- The sloping arm of a catch under a trolley. A tug's raised 25 mm pin pushes it up, passes, and is trapped when it falls back.
- Datum: hinge axis. A 15.9 mm sleeve, 168 mm long, turns on it and is welded to the arm.
- At the other end the arm is welded to an upright nose plate, whose near face is 71 mm from the hinge horizontally. The nose rests on two hitch plates, 39 mm below the hinge.
- Between the hitch plates is a slot 30 mm wide, into which the arm's end may dip.
- At rest the arm slopes at 30°. It must fall by its own weight.
- Load: 1,300 N from the pin, pushing the nose toward the hinge, 29 mm below it.
- 300 a year; dry indoor use.

Because the pin pushes below the hinge, the load presses the nose down on the hitch plates and can't open the catch. The arm is pushed like a strut, but most of its stress comes from bending. In 7.94 mm S235 its narrow end sees about 65 MPa, highest beside the nose.

That end is a tongue 27 mm wide and 20 mm long, so that it dips into the 30 mm slot. Above the hitch plates the arm widens steadily to 100 mm at the sleeve. The wide root spreads the force along the sleeve, which a narrow arm would load at its middle.

The flat underside is also the ramp by which the passing pin lifts the arm, so there is no separate guide to fit. The piece is a plain laser-cut blank, about 72 mm long. It is welded to sleeve and nose, and left bare and oiled, since the pin would scrape off any paint.

CAD program (FreeCAD, mm):

```python
"""Hitch pawl. Origin on its hinge; drawn flat, not at its slope of 30°. It is the ramp by which the pin lifts it on the way in; its wide root spreads the load along the sleeve."""

import math
import FreeCAD as App
import Part
from FreeCAD import Vector

HEAVY_T = 7.94
PAWL_SLOPE = 30
PAWL_W = 100
TONGUE_W, TONGUE_L = 27, 20
PAWL_NOSE_AT = 71
PAWL_L = (PAWL_NOSE_AT - HEAVY_T / 2 * math.sin(math.radians(PAWL_SLOPE))) / math.cos(math.radians(PAWL_SLOPE))
SLEEVE_D = 15.875


def mirrored(side):
    """An outline from the corners of its +x side."""
    return [*side, *[(-x, y) for x, y in side[::-1]]]


outline = mirrored([(TONGUE_W / 2, -PAWL_L), (TONGUE_W / 2, TONGUE_L - PAWL_L), (PAWL_W / 2, -SLEEVE_D), (PAWL_W / 2, -SLEEVE_D / 2)])
points = [Vector(x, y, -HEAVY_T / 2) for x, y in outline]
pawl = Part.Face(Part.makePolygon(points + points[:1])).extrude(Vector(0, 0, HEAVY_T))

result = pawl
Part.show(result)
```
